Each craft has a left and a right rear arm, so we need 4,000 a year, and renters will break them. Fewer types on the spares shelf would help.

Take the motor's axis as origin, with x toward the body. The motor stands on four M2 screws on a 12 mm circle, at 45 degrees to x, and its shaft end needs a 7 mm opening. Two plates, 4 mm apart, clamp the root from x = 71 inward, with M3 screws from below at (82.8, 4.8) and (72.8, -4.8) on one side of the craft and mirrored on the other. An M3 screw that stays in place stands at (88.4, -0.1), and the arm must slide in and out past it. A lead cover 6.5 mm wide lies on top from x = 11 to 63, on two legs 5.1 mm apart.

Thrust is 12 N upward. A hard landing puts 100 N upward at x = -14. Keep it light.

One arm can serve both sides if it is turned over, so I keep it flat and put lead-ins for the M3 screws on both faces. That leaves a single spare to stock.

The gap sets the thickness at 4 mm, and the lead cover fits on a width of 8 mm. The neck ends at x = 61.8, so the landing gives 100 x 75.8 / (8 x 4² / 6) = 355 MPa. 7075-T6 yields at 503 MPa, while 6061-T6 at 276 MPa would stay bent. It is milled from sheet and anodised.

The root widens to 16.6 mm round its screws. A slot 3.4 mm wide, open at the end, runs onto the fixed screw and locates the arm while it is screwed down.

Three closed slots save weight: under the motor, under the lead cover and inside the clamp. The one under the cover is 3.2 mm wide, so the legs keep their footing, and it sees about 335 MPa. The arm is solid where it enters the clamp.

The model, in CadQuery:

```python
"""Rear arm."""

from math import sqrt
import cadquery as cq

MOTOR_X, MOTOR_Y = 67.5, 51.7
REAR_SWEEP = 49.5
ARM_T = 4
M2_CLEAR = 2.2
M3_CLOSE = 3.1
LEAD_IN = 0.3
ARM_W, SHAFT_OPENING = 8, 7
MOTOR_CIRCLE = 12  # the standard 12 x 12 motor foot: four M2, with opposite holes 12 apart
MOTOR_PAD = [(-17.6, 3), (-10.4, 5.7), (-7.6, 9.5), (-3.2, 9.5), (-1.4, 7.6), (1.4, 7.6), (3.2, 9.5), (7.6, 9.5), (9.8, 5.8), (13.5, ARM_W / 2)]
ARM_R = 2.4
REAR_REACH = 77.8
ROOT = [(-6, 4), (2, 8.3), (10, 8.3), (13, 5.5), (13, -5.5), (10, -8.3), (-8, -8.3), (-16, -4)]
ROOT_SCREWS = [(5, 4.8), (-5, -4.8)]
STACK_SLOT = 3.4
MOTOR_SLOT = ((2.5, 0), 24, 4, 0)
REAR_SLOTS = [MOTOR_SLOT, ((23.5, 0), 14, 3.2, 0), ((REAR_REACH + 2, -1.5), 12, 5, -45)]
STACK_Y, STACK_SQUARE = -25.4, 20


def outline(points, radius):
    """A flat shape through the points, with its corners rounded."""
    return cq.Sketch().polygon([*points, points[0]]).vertices().fillet(radius).reset()


def slot(centre, long, wide, angle=0):
    return cq.Workplane("XY").center(*centre).slot2D(long, wide, angle).extrude(ARM_T, both=True)


# The motor's foot, with +x along the arm toward the body.
motor_place = cq.Location((MOTOR_X, MOTOR_Y, 0), (0, 0, 180 + REAR_SWEEP))

MOTOR_PITCH = MOTOR_CIRCLE / sqrt(2)
PAD_OUTLINE = [*MOTOR_PAD[::-1], *[(x, -y) for x, y in MOTOR_PAD]]

stack = motor_place.inverse * cq.Location((STACK_SQUARE / 2, STACK_Y + STACK_SQUARE / 2, 0))
stack_x, stack_y, _ = stack.toTuple()[0]

arm = (
    cq.Workplane("XY")
    .placeSketch(outline(PAD_OUTLINE + [(REAR_REACH + x, y) for x, y in ROOT[::-1]], ARM_R))
    .extrude(ARM_T / 2, both=True)
    .cut(slot((stack_x + 10, stack_y), 20 + STACK_SLOT, STACK_SLOT))
    .cut(cq.Workplane("XY").circle(SHAFT_OPENING / 2).extrude(ARM_T, both=True))
)
for centre, long, wide, angle in REAR_SLOTS:
    arm = arm.cut(slot(centre, long, wide, angle))

top = cq.Workplane("XY", origin=(0, 0, ARM_T / 2))
bottom = cq.Workplane(cq.Plane(origin=(0, 0, -ARM_T / 2), xDir=(1, 0, 0), normal=(0, 0, -1)))
screws = [(REAR_REACH + x, y) for x, y in ROOT_SCREWS]

arm = arm.copyWorkplane(top).rarray(MOTOR_PITCH, MOTOR_PITCH, 2, 2).hole(M2_CLEAR)
arm = arm.copyWorkplane(top).pushPoints(screws).cskHole(M3_CLOSE, M3_CLOSE + 2 * LEAD_IN, 90)
# y runs the other way seen from below
arm = (
    arm.copyWorkplane(bottom)
    .pushPoints([(x, -y) for x, y in screws])
    .cskHole(M3_CLOSE, M3_CLOSE + 2 * LEAD_IN, 90)
)

result = arm
```
